Three motor cables, 14, 14 and 8 thick, run down the outside of a stainless tub wall behind a drive cover. They need support at two places: where they enter the cover, and lower down, where they must stay clear of roller chains. One design should serve both.

- At each place the cables run parallel to the wall, 47 from its face and 26 apart.
- Each passes through a screwed M20 bush, which needs a 20.5 hole.
- At the entry, the cover has an open notch that reaches 63 out from the wall and is 82 long, centred on the middle cable. The part sits just behind it and must close it.
- The cover's inside is 95 from the wall.
- The part stays on the wall when the cover comes off.
- Dust and damp; 120 a year.

Both places ask for the same thing: three holes in a row, held square to the wall. A flat plate welded on by one edge does it without a fold or a screw, and it stays put when the cover is lifted away.

It is laser-cut from 3 mm stainless 304, like the wall, so the weld joins like to like. The plate stands 66 out and is 96 long. It therefore overlaps the notch by 3 at the outer edge and by 7 at each end, and still stays 29 inside the cover.

The holes are 20.5 for the bushes, 47 from the welded edge and 26 apart, which leaves 5.5 of metal between them. The two outer corners are rounded to 5, as hands and cables pass them. The inner corners stay square, to give the weld its full length.

The part in CadQuery (millimetres):

```python
"""Cable plate. One lets the motor cables into the drive cover, the other keeps them off the chains."""

import cadquery as cq

HALF = 431
PLATE = 3
CROSSING_X = 478
CROSSING_Z = (446, 420, 394)
CABLE_PLATE = (66, 96)
BUSH_HOLE = 20.5

CABLE_PLATE_EYES = [(CROSSING_X - HALF, z - CROSSING_Z[1]) for z in CROSSING_Z]

(reach, width) = CABLE_PLATE
plate = (
    cq.Workplane("XY")
    .box(reach, width, PLATE, centered=(False, True, False))
    .translate((0, 0, -PLATE))
    .edges("|Z and >X")
    .fillet(5)
)
plate = plate.cut(
    cq.Workplane("XY", origin=(0, 0, -PLATE))
    .pushPoints(CABLE_PLATE_EYES)
    .circle(BUSH_HOLE / 2)
    .extrude(PLATE)
)

result = plate
```
